This small shaft carries the toothed sector of a gauge movement, which rocks through up to 14° at every pressing, half a million times, and 23° from stop to stop, under a pull of about 0.1 N. Taking the back plate's inner face as z = 0, it turns in 1.2 mm holes in two brass plates, each 1.2 mm thick, with inner faces at z = 0 and z = 8; the sector is 1 mm thick with a 2.0 mm bore, must sit firmly at z = 3.2 to 4.2, and is slid on from the front. Friction here shows up as a difference between rising and falling readings, everything runs in glycol, a link's eye passes 3.3 mm from the axis in front of the sector, and the yearly need is 20,000.

Friction torque grows with pivot diameter, so the pivots are thin: 1.16 mm, with 0.04 mm of play in their holes. Stainless 303 turns well and gives a hard, rust-free journal against brass.

A 3.6 mm collar ends at z = 3.2 and squares the sector. In front of it a knurled seat of 2.05 mm grips the 2.0 mm bore by pressing. Ahead of the seat the shaft drops to 1.96 mm through a short cone, so the sector slides on freely and centres itself before the press fit begins. At that size it also stays well clear of the link.

The shoulders stand 0.2 mm inside each plate, which gives end play without binding. The pivots run 0.3 mm past the plates, so the full hole length bears.

CAD program (build123d, mm):

```python
"""Arbor."""

from build123d import *

TUBE_Z = 5.5
COIL_PITCH = 4.8
COIL_ANGLE = 1260
TIP_Z = TUBE_Z + COIL_PITCH * COIL_ANGLE / 360
WIRE_D = 2.5
LUG_T = 0.4 * WIRE_D
PLATE_Z = 15
PLATE_T = 1.2
PLATE_GAP = 8
PIVOT_D = 1.2
SECTOR_BORE = 2
PLAY, END_PLAY, SHAFT_CHAMFER, LEAD_IN = 0.04, 0.2, 0.15, 0.5
TIGHT = 0.05  # the knurled seat's diameter over the sector's bore
SECTOR_T = 1
ARBOR_COLLAR_D = 3.6
LINK_T = 1
RIVET_END_PLAY = 0.4
INNER_Z = PLATE_Z + PLATE_T
LUG_Z = TIP_Z - LUG_T / 2
LINK_Z = LUG_Z - LINK_T - RIVET_END_PLAY / 2
SECTOR_Z = LINK_Z - RIVET_END_PLAY / 2 - SECTOR_T


def outline(corners):
    """A face from corners (x, y) and rounded corners (x, y, radius)."""
    with BuildSketch(mode=Mode.PRIVATE) as sketch:
        with BuildLine():
            Polyline([corner[:2] for corner in corners], close=True)
        make_face()
        for corner in corners:
            if len(corner) == 3:
                fillet(sketch.vertices().sort_by_distance(corner[:2])[0], corner[2])
    return sketch.sketch


def turned(corners):
    """A body of revolution about z from a half section (r, z)."""
    with BuildPart(mode=Mode.PRIVATE) as body:
        with BuildSketch(Plane.XZ):
            add(outline(corners))
        revolve(axis=Axis.Z)
    return body.part


def stepped(start, steps, tip=None, edge=SHAFT_CHAMFER):
    """The half section of a shaft from its steps and its taper's tip (diameter, z where it ends); a press seat ends in a lead-in cone."""
    points, z = [], start
    for diameter, end in steps:
        lead_in = LEAD_IN if points and abs(points[-1][0] - diameter / 2) < edge else 0
        points += [(diameter / 2, z + lead_in), (diameter / 2, end)]
        z = end
    if tip:
        z = tip[1]
        points.append((tip[0] / 2, z))
    first_r, last_r = points[0][0], points[-1][0]
    return [(0, start), (first_r - edge, start), (first_r, start + edge), *points[1:-1], (last_r, z - edge), (last_r - edge, z), (0, z)]


def arbor_profile():
    """z = 0 is the back plate's inner face."""
    seat = SECTOR_Z - INNER_Z
    return stepped(-PLATE_T - 0.3, [(PIVOT_D - PLAY, END_PLAY), (ARBOR_COLLAR_D, seat), (SECTOR_BORE + TIGHT, seat + SECTOR_T + 0.3),
                                    (SECTOR_BORE - PLAY, PLATE_GAP - END_PLAY), (PIVOT_D - PLAY, PLATE_GAP + PLATE_T + 0.3)])


with BuildPart() as arbor:
    add(turned(arbor_profile()))

result = arbor.part
```
